A drone's autopilot, a 45 g box of 44 × 70 mm, has to stand on four soft rubber mounts above a live power board. From the tray's centre, the mounts are at ±38 mm across and ±13 mm along the box's length; each is 8 mm wide with an M3 thread on top. The box is taped down flat. Signal leads rise from below, outside the box, to plugs in its long sides at ±28 mm along its length, and need a clear way up. Everything is under a cover, dry but shaken by the rotors. One per aircraft, 200 a year.

Above a live board I want an insulator, and a light one, so the tray is 2 mm phenolic laminate, drilled and routed from sheet.

Its plan is a cross. The long bar, 44 × 66 mm, lies under the box; the box overhangs it by 2 mm at each end. The cross bar, 86 × 36 mm, reaches out to the rubber mounts. A full rectangle over the mounts and the box would cover the places at ±28 mm where the signal leads come up. The cross bar ends at ±18 mm and leaves them open.

Four 3.4 mm holes take M3 screws into the mounts, with 5 mm from each hole's centre to the nearest edges. All corners, inside and out, have a 4 mm radius, which the router's cutter can follow.

The part in build123d (millimetres):

```python
"""Autopilot tray."""

from build123d import *

CLEAR = {3: 3.4, 4: 4.5}
PANEL = 2
BOARD_SPOTS = [(x, y) for x in (-38, 38) for y in (-13, 13)]
AUTOPILOT_SIZE = (44, 70, 14)

with BuildPart() as tray:
    with BuildSketch() as plan:
        Rectangle(AUTOPILOT_SIZE[0], AUTOPILOT_SIZE[1] - 4)
        Rectangle(2 * BOARD_SPOTS[-1][0] + 10, 2 * BOARD_SPOTS[-1][1] + 10)
        fillet(plan.vertices(), 4)
    extrude(amount=PANEL)
    with Locations(*BOARD_SPOTS):
        Hole(CLEAR[3] / 2)

result = tray.part
```
